A welded headstock needs an inner cross wall to carry the rear bearing of its spindle. Positions count from the spindle's axis.

1. The bearing sits in a turned boss, 190 mm outside, which the wall holds for good on the axis.
2. The side walls stand 554 mm apart; the roof's underside is 300 mm above the axis. The wall is joined to all three for good.
3. The bearing loads it with up to 8 kN across the axis and 5 kN along it.
4. Ledges run 490 mm below the axis. A sprocket 358 mm across must pass between them and this wall at assembly.
5. An oiler's lug is fixed to it, 150 mm toward the far side and 100 to 120 mm below the axis.
6. Two M8 screws hold sensor posts, 35 mm either side and 135 mm up.
7. Cables pass 70 mm toward the operator and 260 mm up, in a grommet for a 40 mm hole.
8. 40 a year, indoors.

The lower edge is the real decision. The sprocket needs 358 of the 490 mm above the ledges, so the wall may reach no lower than 132 mm under the axis, and the oiler's lug needs it down to 120. I end it at 125. That leaves 7 mm for the sprocket to pass and 30 mm of plate under the boss.

The wall is one S235 plate, 554 x 425 x 20 mm, laser-cut. The 20 mm gives the boss a weld on both faces and stiffness against the 5 kN along the axis. The boss's hole is 190.2 mm, so that it slips in and can be set square before welding. That is only 0.1 mm a side, less than a laser's taper and spread through 20 mm of plate. So 190.2 mm is the least size, taken at the narrow end of the cut, and the drawing allows up to 191 mm; the welds bridge the 0.5 mm a side that this can leave.

The two M8 threads are tapped straight through the plate, which needs no nuts behind it. The cable hole is cut at 40 mm for its grommet. Weldable steel lets the wall be stress-relieved and painted with the headstock.

The part in CadQuery (millimetres):

```python
"""Bulkhead, lying flat: the origin is on the spindle's axis, up is +Y and the operator stands toward -X.

AXIS_Z, HEAD_TOP, ROOF_Z, BULKHEAD_Z and ROOF_WAY_Z are heights above the floor.
"""

import cadquery as cq

AXIS_Z = 1000
SIDES = (-1, 1)
BED_W = 570
HEAD_TOP = 1310
WALL_T, ROOF_T, PLATE_T = 8, 10, 20
INNER_W = BED_W - 2 * WALL_T
ROOF_Z = HEAD_TOP - ROOF_T
BULKHEAD_Z = 875
ROOF_WAY_Y = -70
ROOF_WAY_Z = 1260
REAR_BOSS_D = 190
SENSOR_POSTS = [(s * 35, 135) for s in SIDES]
CABLE_HOLE_D = 40

# Carries the rear bearing
wall = (
    cq.Workplane("XY")
    .moveTo(0, (BULKHEAD_Z + ROOF_Z) / 2 - AXIS_Z)
    .rect(INNER_W, ROOF_Z - BULKHEAD_Z)
    .extrude(PLATE_T)
    .faces(">Z")
    .workplane(origin=(0, 0, PLATE_T))
    .hole(REAR_BOSS_D + 0.2)
    .pushPoints(SENSOR_POSTS)
    .hole(8)
    .pushPoints([(ROOF_WAY_Y, ROOF_WAY_Z - AXIS_Z)])
    .hole(CABLE_HOLE_D)
)

result = wall
```
